- Seals the flat lid on the rear end of a servo motor against dust and splashed oil.
- Datum: motor axis.
- Motor body: 100 mm square, with its corners notched to 34 mm from the centre lines. The bore's mouth is 87 mm across.
- Lid: flat, 3 mm aluminium, same outline as the body.
- Four M4 screws at (44, −24), (24, 44), (−44, 24) and (−24, −44) hold the lid. Their length suits a gap of 0.8 mm.
- Four pockets, 7.5 mm across, open in the body's end face at (44, 24), (−24, 44), (−44, −24) and (24, −44), with the heads of other screws deep inside. The gasket must close them.
- The notches must stay open for a screwdriver.
- The body gets warm in use; the lid comes off for service and goes back on.
- One for each robot, 400 a year.

Both faces are flat, save for the body's four pockets, and leave a land only 6.5 mm wide at the sides, with screws in it. A cord seal would need a groove there, so a flat gasket is simpler. It is cut from 1 mm NBR sheet on a steel-rule die, a cheap tool that suits 400 a year.

Pressed from 1 mm to 0.8 mm, the rubber gives 20%. That takes up paint and small unevenness. But rubber of the usual hardness pushes back with at least 0.8 MPa, about 2.3 kN in all. Under that load the 3 mm lid would bow by about 0.3 mm between screws 71 mm apart. That is more than the whole squeeze, so little of it would be left midway. The sheet must therefore be soft, 40 Shore A, which about halves the push and the bow. Even so, try the first motors for tightness midway between the screws.

The outline follows the body, notches included, so nothing hangs into the screwdriver's way. The 87 mm opening ends at the bore's mouth. Squeezed, the rubber keeps its volume and bulges past the mouth, by about 0.8 mm at the sides and up to 2 mm where the land is wider; nothing turns there. It bulges as much past the outline, which still leaves the screwdriver room in the 16 mm notches. The screw holes are 4.5 mm. They leave about 4.4 mm of rubber toward the bore and 3.75 mm toward the outside. Over the pockets the rubber is whole, but it bears on only 2.25 mm of metal toward the outside and about 2.9 mm toward the bore: the narrowest places of the seal. NBR stands oil and the motor's warmth.

The part in FreeCAD (millimetres):

```python
"""Medium lid gasket."""

import math
import FreeCAD as App
import Part
from FreeCAD import Vector


def polar(radius, angle, centre=(0, 0)):
    return centre[0] + radius * math.cos(math.radians(angle)), centre[1] + radius * math.sin(math.radians(angle))


def circle_of(diameter, count, start=0, centre=(0, 0)):
    return tuple(polar(diameter / 2, start + 360 * k / count, centre) for k in range(count))


LEAD_IN = 0.5  # chamfer at each seat and shaft end
GASKET_T = 1  # flat gaskets, free
CLEARANCE = {3: 3.4, 4: 4.5, 5: 5.5, 6: 6.6, 8: 9, 10: 11, 12: 13.5, 16: 18}

# Medium motor
side, notch = 100, 34
box = 166  # the end of the box
m, u, v = 4, 44, 24  # screw size and place
stator_outside = 86


def outline(corners, along=0):
    """A face across the axis, with its square corners rounded."""
    tips, ends = [Vector(x, y, along) for x, y, r in corners], []
    for k, (tip, corner) in enumerate(zip(tips, corners)):
        radius = corner[2]
        back = (tips[k - 1] - tip).normalize()
        on = (tips[(k + 1) % len(tips)] - tip).normalize()
        middle = tip + (back + on) * (radius * (1 - math.sqrt(0.5)))
        ends.append((tip + back * radius, middle, tip + on * radius))
    edges = []
    for this, following in zip(ends, ends[1:] + ends[:1]):
        edges.append(Part.Arc(*this).toShape())
        edges.append(Part.LineSegment(this[-1], following[0]).toShape())
    return Part.Face(Part.Wire(edges))


def motor_outline():
    """A square with a notch at each corner, for the driver of the flange screws."""
    half, corners = side / 2, []
    for quarter in range(4):
        for x, y, r in ((half, -notch, 3), (half, notch, 3), (notch, notch, 7)):
            corners.append((*polar(math.hypot(x, y), math.degrees(math.atan2(y, x)) + 90 * quarter), r))
    return corners


def gasket(outside, opening, points):
    """Drawn free, so that it stands a little into its cover; opening: a diameter."""
    part = outline(outside, box).extrude(Vector(0, 0, GASKET_T))
    holes = [Part.makeCylinder(opening / 2, GASKET_T + 2, Vector(0, 0, box - 1))]
    for x, y in points:
        holes.append(Part.makeCylinder(CLEARANCE[m] / 2, GASKET_T + 2, Vector(x, y, box - 1)))
    return part.cut(holes)


lid = circle_of(2 * math.hypot(u, v), 4, math.degrees(math.atan2(-v, u)))

result = gasket(motor_outline(), stator_outside + 2 * LEAD_IN, lid)
Part.show(result)
```
